- Gives an oil seal its running surface on a wheel axle, and can be replaced when worn. Datum: the back face of the bearing's inner ring; distances run outward.
- Axle journal: 70.02 mm diameter, ending at 11.75 mm, short of the hub.
- Outward neighbour: the flat end of a wheel hub at 12.75 mm, 88 mm across its face. An M20 end bolt clamps hub, this piece and bearing together with up to about 120 kN.
- Seal: 100 × 130 × 12 with two lips, from −0.25 to 11.75 mm. It is pushed on from outside.
- Turns with the axle at 48 rpm. Oil inside, mud and grass outside.
- Four are needed a year.

This ring does two jobs: it passes clamp force and it resists a lip with grit under it. I turn it from quenched and tempered 42CrMo4 tube, which needs no later heat treatment. At about 30 HRC it is softer than seal makers advise where there is grit, but the lip runs at only 0.1 × π × 48 / 60 = 0.25 m/s and a worn collar is replaced. The outside is plunge ground to 100 mm, so no spiral marks pump oil past the lip.

The length is 12.75 mm, exactly the space between bearing and hub, so the clamp force goes straight through. The hub bears on it from 71 to 88 mm diameter, and 120 kN on those 2,100 mm² is 57 MPa.

The bore is 70.06 mm, 0.04 mm over the journal. It slides on by hand, and jointing compound closes the gap to oil. The outer rim has a 1 mm chamfer; the other edges have 0.5 mm. That leaves the rim 98 mm across at its end, where seal makers ask for about 94.5 mm to lead a lip onto 100 mm. So the seal must go on over a thin, greased mounting sleeve that tapers from 94 mm and covers the rim; without it the lips can fold back or be cut.

The model, in FreeCAD:

```python
"""Seal collar. The seal runs on it; jointing compound closes its bore.

z runs outward along the axle; the back face of the bearing's inner ring lies at z = 55.25.
"""

import FreeCAD as App
import Part
from FreeCAD import Vector

EASY = 0.04  # on the diameter of the bore, so that it slides on the journal
DRUM_GAP = 140
HUB_PROUD = 2
AXLE_BEARING = (70, 125, 26.25, 24, 21)  # 30214: bore, outside, width, cone, cup
AXLE_JOURNAL, AXLE_SEAL = AXLE_BEARING[0] + 0.02, (100, 130, 12)  # m5
HUB_W = DRUM_GAP / 2 - HUB_PROUD
CUP_W = 29
CONE_BACK = CUP_W + AXLE_BEARING[2]


def half_section(*points):
    """The face of a turned piece from its corners (radius, z); a third number chamfers that corner."""
    outline = []
    for before, point, after in zip(points[-1:] + points[:-1], points, points[1:] + points[:1]):
        here = Vector(point[0], 0, point[1])
        if len(point) > 2:
            for other in (before, after):
                way = Vector(other[0], 0, other[1]) - here
                way.normalize()
                outline.append(here + way * point[2])
        else:
            outline.append(here)
    return Part.Face(Part.makePolygon(outline + outline[:1]))


outside = AXLE_SEAL[0]
start = CONE_BACK
end = HUB_W

bore = (AXLE_JOURNAL + EASY) / 2
section = half_section((bore, start, 0.5), (outside / 2, start, 0.5), (outside / 2, end, 1), (bore, end, 0.5))
ring = section.revolve(Vector(0, 0, 0), Vector(0, 0, 1), 360)

result = ring
Part.show(result)
```
